A toy robot's bent upper arm is split along the plane of its two axes; this is one half. The other half has two pegs, 1.6 mm across and 2 mm long. The shoulder axis and the forearm axis meet at the elbow at 72.5 degrees. From the elbow the shoulder's face is 13.7 mm back. Its bore is 16.4 mm across and 3.6 mm deep, and a rib with a 10.25 mm hole lies 16.5 to 18.3 mm behind the face. An O-ring of 14 x 1.5 mm in the bore must hold the pose, yet the arm turns freely by hand and can't be pulled out. The forearm starts 15 mm from the elbow, with a seat 12.8 mm across and 10.8 mm over two flats, and must not turn. The flats lie parallel to the split. The seat's wall is about 2 mm thick, and a rib with the same opening lies 7.2 to 8.3 mm beyond the forearm's start. The pegs sit at the bend's middle and 20 mm down the forearm axis. The worst load is 90 N across the hand, 80 mm from the elbow. 400,000 a year.

The arm is a tube because its outside diameter does most against bending. At 15.4 mm across with 2.5 mm walls, both halves together have 284 mm³, so 90 N x 83 mm, taken to the far end of the bend, would give 26.3 MPa in a straight tube. But the bend's radius is only 14 mm, and on its inner side the stress is 1.63 times as high: 43 MPa. The half is moulded in polycarbonate, which yields at about 60. With 1.5 mm walls the bend would see 56 MPa, and ABS, which yields at about 40, would be too weak by 16 MPa. More ABS doesn't mend it, as even a solid bend would see 36 MPa. The sum counts on both halves, so the designer of the half with the pegs is asked for the same 2.5 mm walls, grown inward, and for polycarbonate. The glue is a solvent cement for polycarbonate. The arm still needs a test. The split lies in the plane of the bend, so a pull in that plane hardly works the glue; one across it only swings the arm round the shoulder, until it meets the side wheel.

The journal is 16.15 mm across. Its groove, 14 mm across, leaves 1.2 mm for the 1.5 mm O-ring, a squeeze of a fifth. Behind the shoulder's wall a flange 19.15 mm across keeps the arm in, and a 10 mm tail reaches the rib, which steadies it.

Toward the forearm, a tang 12.6 mm across and 10.6 mm over its flats carries the torque, and a collar behind the seat stops it pulling out. Two posts have 1.7 mm holes for the pegs. The gate is on the tang, out of sight.

The model, in FreeCAD:

```python
"""Upper arm half B."""

import math
import FreeCAD as App
import Part
from FreeCAD import Vector

WALL = 1.5
RIB = 1.2
CORE_DRAFT = 0.6
ARM_BEND = 72.5
ARM_D = 15.4
ARM_WALL = 2.5  # in polycarbonate: 90 N across the hand gives 43 MPa on the bend's inner side
ARM_BEND_R = 14
ELBOW_OUT, FOREARM_DOWN = 13.7, 15
COLLAR_R = 10.5
SOCKET_WALL, SOCKET_D, ROOT_BORE, TAIL_D, TAIL_DEPTH, TAIL_RIB = 3.6, 16.4, 8.6, 10, 16.5, 1.8  # 90 N across the fist gives 33 MPa at the ring's groove
RING_CORD = 1.5
RING_SQUEEZE = 0.2
TANG = (6.3, 5.3)  # radius, flats


def sin(angle):
    return math.sin(math.radians(angle))


def cos(angle):
    return math.cos(math.radians(angle))


def tan(angle):
    return math.tan(math.radians(angle))


def turned(profile, placement=App.Placement()):
    """A profile of (radius, height) revolved about the placement's z axis; a list within it is a smooth curve."""
    runs = [[Vector(x, 0, z) for x, z in (run if isinstance(run, list) else [run])] for run in profile]
    edges = []
    for run, following in zip(runs, [*runs[1:], runs[0]]):
        if len(run) > 1:
            curve = Part.BSplineCurve()
            curve.interpolate(run)
            edges.append(curve.toShape())
        edges.append(Part.LineSegment(run[-1], following[0]).toShape())
    solid = Part.Face(Part.Wire(edges)).revolve(Vector(0, 0, 0), Vector(0, 0, 1), 360)
    solid.Placement = placement
    return solid


def peg(d, length, at, taper=CORE_DRAFT):
    """A round peg, or the pin for a hole, d across at its start on the parting plane."""
    return Part.makeCone(d / 2, d / 2 - length * tan(taper), length, Vector(at[0], 0, at[1]), Vector(0, -1, 0))


def flatted(radius, flats, start, end):
    """A round shank with two flats, which carry torque."""
    shank = Part.makeCylinder(radius, end - start, Vector(0, 0, start))
    return shank.common(Part.makeBox(60, 2 * flats, end - start, Vector(-30, -flats, start)))


def upper_arm_half():
    """The half on -y, with the sockets for two pegs. The origin is the elbow, where the swivel's axis meets the forearm's."""
    swivel = App.Placement(Vector(sin(ARM_BEND), 0, cos(ARM_BEND)) * -ELBOW_OUT, App.Rotation(Vector(0, 1, 0), ARM_BEND))
    run, r, journal = ARM_BEND_R * tan(ARM_BEND / 2), ARM_D / 2, SOCKET_D / 2 - 0.125
    straight, groove, inside = ELBOW_OUT - run, SOCKET_D / 2 - (1 - RING_SQUEEZE) * RING_CORD, -SOCKET_WALL - 0.2
    flange, tail, tail_end = journal + 1.5, TAIL_D / 2, -TAIL_DEPTH - TAIL_RIB - 1

    def bend(radius):
        circle = Part.makeCircle(radius, Vector(0, 0, run), Vector(0, 0, 1))
        circle = circle.rotated(Vector(0, 0, 0), Vector(0, 0, 1), 90)
        return Part.Face(Part.Wire([circle])).revolve(Vector(-ARM_BEND_R, 0, run), Vector(0, 1, 0), ARM_BEND)

    root = turned([(0, straight), (r, straight), [(r + 0.1, straight - 0.3), (r + 1.2, 1.8), (COLLAR_R, 1.1)], (COLLAR_R, 0.35), (journal, 0.1),
                   (journal, -0.7), [(groove + 0.5, -0.76), (groove + 0.15, -0.93), (groove, -1.3)], [(groove, -2.3), (groove + 0.15, -2.67), (groove + 0.5, -2.84)], (journal, -2.9),
                   (journal, inside), (flange, inside - 0.15), (flange, inside - 1.4), (groove, inside - 1.7), (tail, 1.5 - TAIL_DEPTH), (tail, tail_end), (0, tail_end - 0.3)], swivel)
    top = FOREARM_DOWN
    arm = bend(r).fuse(root)
    arm = arm.fuse(turned([(0, run), (r, run), (r, top - 0.3), (0, top)]))
    arm = arm.fuse(flatted(*TANG, top - 1, top + 9.5))
    arm = arm.fuse(turned([(0, top + 2), (r, top + 2.3), (r, top + 3.3), (0, top + 3.9)]))

    arm = arm.cut(bend(r - ARM_WALL))
    arm = arm.cut(turned([(0, run), (r - ARM_WALL, run), (r - ARM_WALL, top - 4), (3.9, top - 1), (3.9, top + 8), (0, top + 8.3)]))
    arm = arm.cut(turned([(0, straight), (r - ARM_WALL, straight), (r - ARM_WALL, 3), (ROOT_BORE / 2, -0.5), (ROOT_BORE / 2, inside - 2),
                          (tail - 1.7, 1.5 - TAIL_DEPTH), (tail - 1.7, tail_end + WALL), (0, tail_end + RIB)], swivel))

    arm = arm.common(Part.makeBox(100, 50, 100, Vector(-50, -50, -50)))
    for at, wall in (((-ARM_BEND_R * (1 - cos(ARM_BEND / 2)), run - ARM_BEND_R * sin(ARM_BEND / 2)), r - 0.8), ((0, top + 5), 4.5)):
        arm = arm.fuse(peg(3.6, wall, at, -CORE_DRAFT))
        arm = arm.cut(peg(1.7, wall - 0.8, at))
    return arm.removeSplitter()


half = upper_arm_half()

result = half.mirror(Vector(0, 0, 0), Vector(0, 1, 0))
Part.show(result)
```
